Between the brush motor and the roller we need one rotating piece that takes the belt and drives the last gear. Heights z are from the back of the drive case.

It turns on a fixed 3 mm steel pin, between boss faces at z 6.0 and 17.7. The belt is a 2 mm pitch GT2, 6 mm wide, centred at z 14; this end needs 40 teeth. The motor's pulley, 25.9 mm away, has a flange on the outer side only. The roller's gear is nylon, module 0.6, 36 teeth with -0.35 profile shift, 14.4 mm away, with its face from z 6.5 to 9.7. It must turn at a third of this piece's speed.

The roller takes 0.05 N m, 0.14 at a jam, at 1,100 rpm. Hair and fine dust get in, and nobody will oil it. We use 50,000 a year.

A third of the speed means a 12-tooth pinion, moulded in one with the pulley so that no joint carries the torque. Acetal runs dry on the steel pin and pairs well with the nylon gear.

At a jam the pinion's teeth carry 0.14 / 0.0108 = 13 N over a 3.2 mm face, about 23 MPa at the root, which acetal stands for short spells. The pinion's +0.35 profile shift thickens the roots and matches the gear. About 1.5 mm of material is left between root and bore.

The piece is 11.3 mm long, with 0.2 mm of play at each end. Its single 27.5 mm flange sits on the inner side of the belt, opposite the motor pulley's, so the pair traps the belt. It clears the gear's face by 0.3 mm.

The pulley is hollowed from the outer side, down to a 1.7 mm web and a rim of about the same thickness. That keeps the teeth from sinking as the moulding cools.

The part in CadQuery (millimetres):

```python
"""Idler pulley. The belt's large pulley with the pinion that drives the roller; z = 0 is the case's back."""

import math
import cadquery as cq

COVE = 1
SHIFT = 0.35
TRAY_X = (-85, 73)
DRIVE_MODULE = 0.6
DRIVE_TEETH = (12, 36)
BELT_PITCH = 2
BELT_W = 6
BELT_X = 87
PULLEY_TEETH = (16, 40)
DRIVE_RIM = 91.3


def polar(r, angle):
    return r * math.cos(math.radians(angle)), r * math.sin(math.radians(angle))


def gear(module, teeth, shift, z0, z1):
    """Involute spur teeth, 20 degrees; a pinion has a tooth on the x axis."""
    pitch = module * teeth / 2
    base, root, tip = pitch * math.cos(math.radians(20)), pitch + module * (shift - 1.25), pitch + module * (shift + 0.95)
    involute = lambda r: math.tan(math.acos(base / r)) - math.acos(base / r)
    thick = module * (math.pi / 2 + 2 * shift * math.tan(math.radians(20)) - 0.09)
    half = lambda r: math.degrees(thick / 2 / pitch + involute(pitch) - involute(r))
    middle = (base + tip) / 2
    outline = cq.Workplane("XY", origin=(0, 0, z0)).moveTo(*polar(base, -half(base)))
    for k in range(teeth):
        a = 360 / teeth * k
        following = a + 360 / teeth - half(base)
        outline = (
            outline
            .threePointArc(polar(middle, a - half(middle)), polar(tip, a - half(tip)))
            .lineTo(*polar(tip, a + half(tip)))
            .threePointArc(polar(middle, a + half(middle)), polar(base, a + half(base)))
            .lineTo(*polar(root, a + half(base)))
            .lineTo(*polar(root, following))
        )
        if k < teeth - 1:
            outline = outline.lineTo(*polar(base, following))
    return outline.close().extrude(z1 - z0)


DRIVE_X = TRAY_X[1]


def pitch_radius(teeth):
    return teeth * BELT_PITCH / (2 * math.pi)


def pulley_teeth(teeth, z0, z1, phase):
    """GT2 grooves."""
    r = pitch_radius(teeth) - 0.27
    grooves = (
        cq.Workplane("XY", origin=(0, 0, z0))
        .polarArray(r + 0.5, phase, 360, teeth)
        .slot2D(2.6, 1.3)
        .extrude(z1 - z0)
    )
    return cq.Workplane("XY", origin=(0, 0, z0)).circle(r).extrude(z1 - z0).cut(grooves)


low, high = BELT_X - DRIVE_X - BELT_W / 2 - 0.1, DRIVE_RIM - DRIVE_X - 0.8

bore = cq.Workplane("XY").circle(3.2 / 2).extrude(high)
recess = (
    cq.Workplane("XZ")
    .polyline([(3.3, low + 0.8), (9.8, low + 0.8), (9.9, high), (3.2, high)])
    .close()
    .revolve(360, (0, 0, 0), (0, 1, 0))
    .edges("<Z")
    .fillet(COVE)
)

result = (
    cq.Workplane("XY", origin=(0, 0, low - 0.9))
    .circle(27.5 / 2)
    .extrude(0.9)
    .union(gear(DRIVE_MODULE, DRIVE_TEETH[0], SHIFT, 6.2, low - 0.9))
    .union(pulley_teeth(PULLEY_TEETH[1], low, high, 180 / PULLEY_TEETH[1]))
    .cut(bore)
    .cut(recess)
)
```
